- This part carries a bench vacuum pump of about 21 kg in all, and leads cooling air from its housing to the fins of its oil case.
- Datum: x from the housing's front face towards the motor, y from the shaft line, heights from the bench.
- Housing: flat underside 25 mm up, x = 0 to 70, 120 mm wide, with M6 threads 14 mm deep at x = 14 and 58, y = ±40.
- Air comes down through an opening 56 to 60 mm wide, x = 21 to 70. It must rise again in front of x = 0, between fins whose tips are 25 mm up.
- Fingers must be kept from the fan blades, about 62 mm in from the housing's lower front edge.
- Feet: four, of rubber, 30 mm across and 7 mm high, with M8 × 16 studs.
- Nothing above reaches lower than 25 mm.
- Rooms of 12 to 40 °C, with some spilt oil; 3,000 a year.

The part has to be a stand and an air duct within the 18 mm between feet and housing. At 3,000 a year, die-cast A380 gives both in one piece, with 3 mm walls, ribs below and at least 2° of draft. The two low bars along the top, 4 mm thick at the foot and up to 4 mm high, lean in by 2° a side too, as upright sides would drag in the die.

- **Seat:** a raised pad meets the housing. Its floor is 4 mm thick under the four screws.
- **Feet:** they stand 227 × 104 mm apart, as far out as their 30 mm discs fit under the 259 × 136 mm plate. Their bosses give the M8 studs 13 mm of height, where the 3 mm skin alone would hold two threads.
- **Air channel:** 56 mm wide and 15 mm deep under the housing. Its floor then climbs 10 mm over 55 mm, which turns the air up into the fins.
- **Finger guard:** six ribs across the channel leave gaps of 6 to 7 mm, for which ISO 13857 asks for 20 mm to the blades. The ribs begin about 70 mm from the blades and end about 50 mm from them. Four ribs would leave gaps of 9 to 10 mm, which need 80 mm: they would fall about 10 mm short, and fingers could reach the blades. The ribs rise to 1 mm below the housing. If they ended level with the plate, 5 mm would stay free over them and join all the gaps into one opening. About 80% of the channel's section is left for the air.

CAD program (FreeCAD, mm):

```python
"""Base."""

import math

import FreeCAD as App
import Part
from FreeCAD import Vector

AXIS_Z = 105
WIDTH = 120
BOTTOM = -80
CLEAR = {4: 4.5, 5: 5.5, 6: 6.6, 8: 9}
HOUSING_L = 70
BASE_SCREWS = [(x, y) for x in (14, 58) for y in (-40, 40)]
GUARD_T = 1
FLANGE_L = 17
FLANGE_X = HOUSING_L + GUARD_T
MOTOR_X = FLANGE_X + FLANGE_L
BASE_FRONT, BASE_REAR, BASE_W, BASE_TOP, BASE_WALL = -92, 167, 136, 20, 3
FOOT_H = 7
PAD_Z = AXIS_Z + BOTTOM
FEET = [(x, y * (BASE_W / 2 - 16)) for x in (BASE_FRONT + 16, BASE_REAR - 16) for y in (-1, 1)]
CHANNEL_W, CHANNEL_X = 56, (-70, -15, 66)  # mouth, foot of the ramp and rear end
GRID_RIBS, GRID_RIB = 6, (20, 2.5)


def outline(points):
    return Part.Face(Part.makePolygon(points + points[:1]))


def tapered(centres, radius, z, height, taper):
    """Upright block with round corners about the centres, given counterclockwise"""
    sweep = 360 / len(centres)
    wires = []
    for r, level in ((radius, z), (radius - height * math.tan(math.radians(taper)), z + height)):
        arcs = [
            Part.makeCircle(r, Vector(x, y, level), Vector(0, 0, 1), i * sweep - 90, (i + 1) * sweep - 90)
            for i, (x, y) in enumerate(centres)
        ]
        edges = []
        for arc, following in zip(arcs, arcs[1:] + arcs[:1]):
            start = arc.valueAt(arc.LastParameter)
            end = following.valueAt(following.FirstParameter)
            edges += [arc, Part.makeLine(start, end)]
        wires.append(Part.Wire(edges))
    return Part.makeLoft(wires, True, True)


def rounded_block(length, width, radius, x, z, height, taper):
    dx, dy = length / 2 - radius, width / 2 - radius
    centres = [(x + dx, -dy), (x + dx, dy), (x - dx, dy), (x - dx, -dy)]
    return tapered(centres, radius, z, height, taper)


def fillet_top(shape, z, radius):
    return shape.makeFillet(radius, [e for e in shape.Edges if e.CenterOfMass.z > z - 0.01])


def air_channel(grow=0):
    """Leads the fan's air under the housing, and up between the fins of the case"""
    (mouth, knee, end), floor = CHANNEL_X, FOOT_H + BASE_WALL - grow
    channel = rounded_block(
        end - mouth + 2 * grow, CHANNEL_W + 2 * grow, 2 + grow, (mouth + end) / 2, floor, PAD_Z, -3
    )
    # the ramp, drawn to twice its length
    front, rise = 2 * mouth - knee, 2 * (BASE_TOP - FOOT_H - BASE_WALL)
    ramp = outline([
        Vector(front, -CHANNEL_W, floor),
        Vector(knee, -CHANNEL_W, floor),
        Vector(front, -CHANNEL_W, floor + rise),
    ]).extrude(Vector(0, 2 * CHANNEL_W, 0))
    return channel.cut(ramp)


def base_body():
    length, middle = BASE_REAR - BASE_FRONT, (BASE_REAR + BASE_FRONT) / 2
    body = rounded_block(length, BASE_W, 16, middle, FOOT_H, BASE_TOP - FOOT_H, 3)
    body = fillet_top(body, BASE_TOP, 3)
    pad = rounded_block(HOUSING_L, WIDTH + 2, 3, HOUSING_L / 2 + 1, BASE_TOP, PAD_Z - BASE_TOP, 8)
    body = body.fuse(pad).removeSplitter()
    side = [(-62.1, BASE_TOP - 1), (145.1, BASE_TOP - 1), (145, BASE_TOP + 0.5), (MOTOR_X, PAD_Z - 1), (-12, PAD_Z - 1), (-62, BASE_TOP + 0.5)]
    slab = outline([Vector(x, -BASE_W / 2, z) for x, z in side]).extrude(Vector(0, BASE_W, 0))
    # the bars get thinner upwards
    thin = 2 - (PAD_Z - BASE_TOP) * math.tan(math.radians(2))
    section = [(-2, BASE_TOP - 1), (2, BASE_TOP - 1), (thin, PAD_Z - 1), (-thin, PAD_Z - 1)]
    for y in (2 - WIDTH / 2, WIDTH / 2 - 2):
        bar = outline([Vector(BASE_FRONT, y + s, z) for s, z in section]).extrude(Vector(length, 0, 0))
        body = body.fuse(bar.common(slab))
    body = body.removeSplitter().cut(air_channel())
    pitch = (CHANNEL_W + GRID_RIB[1]) / (GRID_RIBS + 1)
    radius = GRID_RIB[1] / 2
    dx = GRID_RIB[0] / 2 - radius
    ribs = []
    for i in range(GRID_RIBS):
        y = (i - (GRID_RIBS - 1) / 2) * pitch
        # up to 1 mm below the housing, so that no finger passes over them
        ribs.append(tapered([(dx, y), (-dx, y)], radius, FOOT_H + BASE_WALL, PAD_Z - 1 - FOOT_H - BASE_WALL, 2))
    return body.multiFuse(ribs).removeSplitter()


def base_room():
    """The ribbed underside"""
    length, middle = BASE_REAR - BASE_FRONT, (BASE_REAR + BASE_FRONT) / 2
    ceiling, pad_ceiling = BASE_TOP - BASE_WALL, PAD_Z - BASE_WALL - 1
    draft = math.tan(math.radians(3))
    room = rounded_block(
        length - 2 * BASE_WALL, BASE_W - 2 * BASE_WALL, 13, middle, FOOT_H, ceiling - FOOT_H, 3
    )
    room = fillet_top(room, ceiling, 1.5)
    pad = rounded_block(HOUSING_L - 8, WIDTH - 8, 3, HOUSING_L / 2 + 1, ceiling, pad_ceiling - ceiling, 8)
    room = room.fuse(pad).removeSplitter()
    room = fillet_top(room, pad_ceiling, 0.8)
    height = ceiling - FOOT_H
    for x, y in FEET:
        room = room.cut(Part.makeCone(7.5 - height * draft, 7.5, height, Vector(x, y, FOOT_H)))
    # the ribs get thinner downwards
    rib_end = FOOT_H + 1
    thin = 2 - (pad_ceiling - rib_end) * draft
    section = [(-thin, rib_end), (thin, rib_end), (2, pad_ceiling), (-2, pad_ceiling)]
    for way in (-1, 1):
        y = way * (CHANNEL_W + BASE_WALL) / 2
        rib = outline([Vector(BASE_FRONT, y + s, z) for s, z in section])
        room = room.cut(rib.extrude(Vector(length, 0, 0)))
    for x, y in FEET[::2]:
        rib = outline([Vector(x + s, -BASE_W / 2, z) for s, z in section])
        room = room.cut(rib.extrude(Vector(0, BASE_W, 0)))
    return room.cut(air_channel(BASE_WALL)).removeSplitter()


base = base_body().cut(base_room())
for spots, d in ((FEET, 8), (BASE_SCREWS, CLEAR[6])):
    for x, y in spots:
        base = base.cut(Part.makeCylinder(d / 2, PAD_Z, Vector(x, y, 0)))

result = base.removeSplitter()
Part.show(result)
```
